- An arm link is made of a square aluminium tube and a flat aluminium strip above it, tied at mid-length by one M5 bolt. This part keeps the two at their distance when the bolt is tightened.
- Datum: the inside face of the tube's lower wall. The tube is 22.2 square with 1.5 walls.
- The strip's underside is 49.2 above the datum.
- The tube's upper wall has a 9.8 hole on the bolt's axis; the lower wall has a 5.5 hole.
- Load: about 3 kN of clamping force.
- The tube's thin walls must not be squeezed together.
- Outdoors, wet with spray.
- Required: 240 a year, four per machine.

Without a spacer the bolt would pull the strip down and bow it, since nothing else supports it at mid-length. A spacer standing on top of the tube would stop that, but would press the upper wall in. So it passes through the upper hole and stands on the inside of the lower wall, right over the bolt's head or nut. The clamp force then runs straight through and the tube's section is not squeezed.

Stock tube of 9.525 mm (3/8 inch) with a 1.5 mm wall drops through the 9.8 mm hole, and its 6.5 mm bore clears the M5 bolt. The section is 38 mm², so 3 kN gives about 79 MPa, under half the yield of 6063-T6.

It only needs sawing to 49.2 mm and tumbling. The same metal as the link avoids a corroding pair in the wet.

The part in CadQuery (millimetres):

```python
"""Link spacer."""

import cadquery as cq

SKIN_T = 1.52
TUBE, BAR, TUBE_WALL = 50.8, 25.4, 1.5  # 6063 square tube
GROUND_CLEARANCE = 140
FLOOR_Z = GROUND_CLEARANCE + SKIN_T
LOWER_Z, LOW_CROSS_Z, HIGH_CROSS_Z, UPPER_Z = (FLOOR_Z + TUBE * (k + 0.5) for k in range(4))
FRAME_TOP = UPPER_Z + TUBE / 2
FRAME_MID_Z = (FLOOR_Z + FRAME_TOP) / 2
CRUSH_D = 9.525
LINK_TUBE = 22.225
BUSH_FLANGE_T = 1.3
BAR_TOP = HIGH_CROSS_Z + BAR / 2
STRIP_Z = BAR_TOP + BUSH_FLANGE_T + 0.2
SPACER_FOOT = TUBE_WALL - LINK_TUBE / 2  # the spacer stands on the inside of the tube's lower wall
SPACER_LENGTH = STRIP_Z - FRAME_MID_Z - SPACER_FOOT


def ring(outside, bore, length):
    return cq.Workplane("XY").circle(outside / 2).circle(bore / 2).extrude(length)


length = SPACER_LENGTH

result = ring(CRUSH_D, CRUSH_D - 2 * TUBE_WALL, length)
```
